The lower housing of a 3.6 kg bench spectrophotometer stands on six 12 mm feet, the rear pair at (±27, 2), the others at (±69, 17) and (±69, 146), and is wiped with 70% ethanol; 3,000 are needed a year. With x from the centre, y forward from the port plate's inner face and z up from the bench, a 45° deck closes it along y + z = 176.1, its 3.4 mm screw holes at x ±70, z 154.2 and 17. A steel chassis rests at z 5.5, with M3 threads over (-5.5, 45), (67.5, 45), (-20, 129) and (50, 129) and 5.7 mm screw heads under it at x -5.5 and 67.5, y 22.5 and 117.5; ports fill x -26 to -9.5, z 10 to 113, an 8 mm cable leaves at x 0, z 128 in a 12 mm grommet, air enters from below, and a slide's lowest corner passes y -7, z 150.7, and its foremost edge y 6.6, z 164 to 166.

The housing opens on a 45° plane, so it is injection-moulded in PC-ABS and drawn along that plane's normal. Floor and rear wall, 2.5 mm thick, then both stand at about 45° to the draw, and the four screw bosses rise from them without undercuts. Their 2.4 mm pilots take 2.9 mm tapping screws.

The port slot and the ten floor vents each have one bevelled edge, so the mould's halves shut on each other there and no slides are needed. The vents' bevel is 47°, for 2° of draft. The spine leans 2°, though, which would lay a 47° bevel parallel to the draw and leave it no draft, so the slot's is 49°, for the same 2°. Round holes would be undercut; they are drilled in a jig afterwards: 3.4 mm for the chassis screws, 8 mm round the screw heads and 12 mm for the grommet. The 8 mm hole at (67.5, 22.5) runs 4.3 mm under the foot at (69, 17) and leaves a fifth of it with no floor to bond to, so the feet's designer is asked to move that pair to (±57, 17), where the floor is whole and the hole is 1.85 mm clear.

The main rear wall starts at y 10.3, ahead of the ports' mouths and the rear feet. A spine standing 19 mm out behind it encloses the ports and gives those feet a floor. Above z 140 its top slopes forward, clear of the passing slide.

The part in FreeCAD (millimetres):

```python
"""Shell. Built in the brief's axes, then turned into the deck's: origin at the brief's (0, 0, 194.5), x across, y down the slope, z out of the deck along the draw."""

from math import radians, sin, tan

import FreeCAD as App
import Part
from FreeCAD import Vector


def place(x, y, z, tilt=0):
    """A placement at this point, tilted about x."""
    return App.Placement(Vector(x, y, z), App.Rotation(Vector(1, 0, 0), tilt))


WALL = 2.5
DRAFT = 1.2
COVE = WALL / 2  # the radius in the mouldings' inside corners
CLEAR_M3 = 3.4
BOSS_TOP = 5.8
PILOT = 2.4
PIN_DRAFT = 0.6
SLOPE, DECK_TOP = 45, 194.5
DECK_L = 258
DECK_T = 13
DECK = place(0, 0, DECK_TOP, -SLOPE)
SHELL_SCREWS = [(x, y) for x in (-70, 70) for y in (44, 238)]
FLOOR, SHELL_HALF, SHELL_REAR, SHELL_R, SIDE_LEAN, REAR_LEAN, TOE = 3, 79.5, 10.3, 12, 2.2, 0.9, 247
SPINE_FOOT, SPINE_LEAN, SPINE_HALF, SPINE_ROOT = -8.5, 2, 35, 61
SPINE_SHOULDER, SPINE_TOP, SPINE_RUNOUT, SHOULDER_BLEND = 128, 140, 153, 4
SPINE = place(0, SPINE_FOOT, FLOOR, 90 - SPINE_LEAN)
PORT_SLOT, CABLE_UP, CABLE_HOLE = (-26.5, -9, 7, 111.5), 125, 12
VENTS = [(-56, 32 + 10 * k) for k in range(10)]
CHASSIS_T = 3
CHASSIS_X = -35
CHASSIS = place(CHASSIS_X, 0, FLOOR + WALL)
BASE_T = 10
BASE = CHASSIS * place(-CHASSIS_X, 0, CHASSIS_T)
FLOOR_SCREWS, BENCH_HEAD_HOLE = [(-5.5, 45), (67.5, 45), (-20, 129), (50, 129)], 8
BENCH_SCREWS = [(x, y) for x in (-36.5, 36.5) for y in (-47.5, 47.5)]
BENCH = BASE * place(31, 70, BASE_T)
BENCH_FEET = [(BENCH.Base.x + x, BENCH.Base.y + y) for x, y in BENCH_SCREWS]
FLOOR_HOLES = [(FLOOR_SCREWS, CLEAR_M3), (BENCH_FEET, BENCH_HEAD_HOLE)]


def pins(spots, d, z0, z1, draft=0, on=App.Placement()):
    """A round boss or hole at each spot, d across at z0."""
    length = abs(z1 - z0)
    if draft:
        pin = Part.makeCone(d / 2, d / 2 - length * tan(radians(draft)), length)
    else:
        pin = Part.makeCylinder(d / 2, length)
    tilt = 0 if z1 > z0 else 180
    return [pin.transformed((on * place(x, y, z0, tilt)).toMatrix()) for x, y in spots]


def window(w, h, lean, on, slope=SLOPE):
    """The solid to cut from a wall, under z = 0, whose normal stands at this slope to the mould's pull; the edge on the side lean is bevelled 2 degrees beyond it, so that it draws."""
    outlines, inside = [], -WALL - 1.2
    for z in (inside, 1.2):
        flare = (z - inside) * tan(radians(slope + 2))
        x, y, middle = (w + flare / 20) / 2, (h + flare) / 2, lean * flare / 2
        corners = [Vector(-x, middle - y, z), Vector(x, middle - y, z), Vector(x, middle + y, z), Vector(-x, middle + y, z)]
        outlines.append(Part.makePolygon(corners + corners[:1]))
    return Part.makeLoft(outlines, True, True).transformed(on.toMatrix())


def rounded(corners, r, count):
    """A closed outline with its first count corners rounded."""
    ends, edges = [], []
    for i, corner in enumerate(corners):
        if i >= count:
            ends.append((corner, corner))
            continue
        back = (corners[i - 1] - corner).normalize()
        ahead = (corners[(i + 1) % len(corners)] - corner).normalize()
        half_angle = back.getAngle(ahead) / 2
        setback = r / tan(half_angle)
        start, end = corner + back * setback, corner + ahead * setback
        middle = corner + (back + ahead).normalize() * (r / sin(half_angle) - r)
        edges.append((i, Part.Arc(start, middle, end).toShape()))
        ends.append((start, end))
    arcs = dict(edges)
    outline = []
    for i in range(len(corners)):
        if i in arcs:
            outline.append(arcs[i])
        outline.append(Part.LineSegment(ends[i][1], ends[(i + 1) % len(corners)][0]).toShape())
    return Part.Wire(outline)


def trim(piece, plane):
    """Takes away all that stands above this plane."""
    above = Part.makeBox(1000, 1000, 1000, Vector(-500, -500, 0))
    return piece.cut(above.transformed(plane.toMatrix()))


def edges_at(piece, plane):
    """The edges that lie in this plane."""
    local = plane.inverse()
    return [
        e for e in piece.Edges
        if all(abs(local.multVec(p).z) < 0.01 for p in [v.Point for v in e.Vertexes] + [e.CenterOfMass])
    ]


WORLD = DECK.inverse()


def rear(z):
    return SHELL_REAR - (z - FLOOR) * tan(radians(REAR_LEAN))


def face(z):
    return SPINE_FOOT + (z - FLOOR) * tan(radians(SPINE_LEAN))


def spine(inside=False):
    sections = []
    for z, wider in ((FLOOR - 1, 0), (SPINE_RUNOUT + 7, 1.8)):
        root, half, y = SPINE_ROOT + wider, SPINE_HALF + wider, rear(z) + (rear(z) - face(z)) / 3
        x = root + (root - half) / 3
        corners = [Vector(-half, face(z), z), Vector(half, face(z), z), Vector(x, y, z), Vector(-x, y, z)]
        sections.append(rounded(corners, 5, 2))
    piece = Part.makeLoft(sections, True, True)

    runout, brow = Vector(SPINE_ROOT + 1.5, rear(SPINE_RUNOUT), SPINE_RUNOUT), Vector(SPINE_HALF - 1, face(SPINE_TOP), SPINE_TOP)
    shoulder = Vector(SPINE_HALF + 1.5, face(SPINE_SHOULDER), SPINE_SHOULDER)
    corner = (brow - runout).cross(shoulder - runout)
    up = Vector(0, 0, 1)
    piece = trim(piece, App.Placement(brow, App.Rotation(up, Vector(1, 0, 0).cross(runout - brow))))
    for side in (-1, 1):
        normal = Vector(side * corner.x, corner.y, corner.z)
        piece = trim(piece, App.Placement(Vector(side * brow.x, brow.y, brow.z), App.Rotation(up, normal)))

    creases = [
        e for e in piece.Edges
        if e.Length > 20 and e.CenterOfMass.z > SPINE_TOP and abs(e.CenterOfMass.x) > SPINE_HALF
    ]
    creases.sort(key=lambda e: e.CenterOfMass.z)
    piece = piece.makeFillet(SHOULDER_BLEND, creases[:2])
    if inside:
        piece = piece.makeFillet(COVE, edges_at(piece, place(0, 0, SPINE_TOP)))
    return piece


def shell_form(inset):
    sections = []
    for z in (FLOOR - 1, DECK_TOP):
        x, y = SHELL_HALF + (z - FLOOR) * tan(radians(SIDE_LEAN)) - inset, rear(z) + inset
        corners = [Vector(-x, y, z), Vector(x, y, z), Vector(x, y + DECK_L, z), Vector(-x, y + DECK_L, z)]
        sections.append(rounded(corners, SHELL_R - inset, 4))
    piece = Part.makeLoft(sections, True, True)
    piece = piece.fuse(spine(inset == WALL).translated(Vector(0, 1.1 * inset, -0.3 * inset)))

    floor = place(0, 0, FLOOR + inset, 180)
    toe = DECK * place(0, TOE - inset, -DECK_T, -90 - DRAFT)
    piece = trim(trim(piece, floor), toe)
    if inset == WALL:
        piece = piece.makeFillet(COVE, edges_at(piece, floor) + edges_at(piece, toe))
    elif not inset:
        piece = piece.makeFillet(COVE, edges_at(piece, place(0, 0, SPINE_RUNOUT)))
    return piece.transformed(WORLD.toMatrix())


def shell_moulding():
    x0, x1, y0, y1 = PORT_SLOT
    piece = shell_form(0).cut(shell_form(WALL))
    within = shell_form(WALL / 2)
    bosses = [boss.common(within) for boss in pins(SHELL_SCREWS, BOSS_TOP, -DECK_T, -DECK_T - 24, -0.7)]
    piece = piece.fuse(bosses)
    piece = trim(piece, place(0, 0, -DECK_T))
    piece = trim(piece, place(0, 25.2, -DECK_T, 90 + DRAFT))  # a land on the rear rim
    piece = piece.removeSplitter()
    piece = piece.cut(pins(SHELL_SCREWS, PILOT, -DECK_T, -DECK_T - 15, PIN_DRAFT))
    slot = WORLD * SPINE * place((x0 + x1) / 2, (y0 + y1) / 2, 0)
    piece = piece.cut(window(x1 - x0, y1 - y0, -1, slot, SLOPE + SPINE_LEAN))  # the spine's lean adds to the slope
    return piece.cut([window(26, 1, 1, WORLD * place(x, y, FLOOR, 180)) for x, y in VENTS])


def make_shell():
    piece = shell_moulding()
    piece = piece.cut(pins([(0, CABLE_UP)], CABLE_HOLE, 1, -2 * WALL, on=WORLD * SPINE))
    for spots, d in FLOOR_HOLES:
        piece = piece.cut(pins(spots, d, FLOOR, FLOOR + WALL, on=WORLD))
    return piece


result = make_shell()
Part.show(result)
```
